- Closes the top of an oil-filled transformer tank and carries all its connections.
- Datum: centre of the tank; x across, y aft.
- Rim below: a flat aluminium frame, 394 × 454 mm outside, 30 mm wide, on walls whose outside is 350 × 410. It will be drilled to match. A rubber gasket lies between, squeezed to 1.6 mm.
- Connectors with 12 mm stems, in a row at y 160: M30 × 1.5 at x −130 and −59, M16 × 1.5 at x 59 and 130. The one at x −130 brings in 2400 V.
- The tank is earthed on an M4 screw in its floor, at x −160, y −160. The lid is painted.
- Oil inlet M8 at x 0, y −170; bleed valve M8 at x 0, y 190.
- Oil stands 0.5 bar above the surrounding sea, at any depth.
- It is opened for service.
- Sea water outside, mineral oil inside. Six are made a year.

Depth doesn't load this lid, because the oil takes the sea's pressure. Only 0.5 bar is left, pushing up with 0.05 × 372 × 432 = 8.0 kN inside the screw lines. A flat plate is enough, laser-cut from 5052-H32 and then tapped.

The connectors set the thickness: 12 mm takes the whole of their stems in thread, with no welded bosses. At that thickness the plate bends to about 18 MPa and rises some 0.5 mm in the middle.

Twenty-four M6 screws share the load at 335 N each. They stand at x ±186 and y ±216, in the rim's overhang outside the tank wall, so no screw passes into the oil. The gasket sets their number: the usual flange rule for soft rubber, 2d + 6t / (m + 0.5) with m = 0.5, allows 2 × 6 + 6 × 12 / 1 = 84 mm between screws. Twelve would carry the load at 670 N each, but stand 124 mm apart along the short sides and 144 mm along the long ones, so oil could leak out between them. With one more midway in every gap, they stand 62 and 72 mm apart. Gasket and rim need the same 24 holes.

The outline follows the rim, with 12 mm corners.

The lid has an earth point of its own. Rubber and paint part it from the earthed tank, and the screws alone are no sure bond, so without it a fault at the 2400 V connector could make the lid live. It is an M4 thread, 8 mm deep, in the underside at x −150, y −160, on a spot kept free of paint, for a lead to the tank's earth screw that is long enough to let the lid open. The hole is drilled only 9.5 mm deep, for a bottoming tap, so that it stays closed to the sea.

CAD program (build123d, mm):

```python
"""Tank lid."""

from build123d import *

CLEAR = {3: 3.4, 4: 4.5, 5: 5.5, 6: 6.6, 8: 9, 10: 11, 12: 13.5, 16: 17.5}
POWER_PORT = 7
TANK = (350, 410)
TANK_RIM = 22
LID_T = 12
TANK_PORTS = [(x, 160) for x in (-130, -59, 59, 130)]
TANK_OIL = (0, -170)
TANK_BLEED = (0, 190)
LID_SCREWS = [(x, y) for x in (-186, 186) for y in range(-216, 217, 72)] + [(x, y) for x in range(-124, 125, 62) for y in (-216, 216)]  # at most 84 apart, for the gasket
LID_EARTH, EARTH_THREAD, EARTH_DRILL = (-150, -160), (4, 8), (3.3, 9.5)  # M4 in the underside, on a spot kept free of paint; the last two: diameter and depth
CONNECTORS = {("junction", 0): "High-voltage", ("junction", 1): "High-voltage", ("tank", 0): "High-voltage", ("tank", 1): "Power", ("drive", "aft", POWER_PORT): "Power", ("junction", 2): "Fibre", ("control", "aft", 5): "Fibre"}


def port_size(*key):
    """The thread of a bulkhead connector."""
    return 30 if CONNECTORS.get(key) in ("High-voltage", "Power") else 16


def holes(d, points):
    with Locations(*points):
        Circle(d / 2, mode=Mode.SUBTRACT)


thickness = LID_T
screw = CLEAR[6]
ports = TANK_PORTS

with BuildPart() as plate:
    with BuildSketch():
        RectangleRounded(TANK[0] + 2 * TANK_RIM, TANK[1] + 2 * TANK_RIM, 12)
        holes(screw, LID_SCREWS)
        if ports:
            for k, p in enumerate(ports):
                holes(port_size("tank", k), [p])
            holes(8, [TANK_OIL, TANK_BLEED])
        else:
            RectangleRounded(TANK[0] - 16, TANK[1] - 16, 8, mode=Mode.SUBTRACT)
    extrude(amount=thickness)
    for d, depth in (EARTH_THREAD, EARTH_DRILL):  # blind, as the sea is above
        with Locations(LID_EARTH):
            Cylinder(d / 2, depth, align=(Align.CENTER, Align.CENTER, Align.MIN), mode=Mode.SUBTRACT)

result = plate.part
```
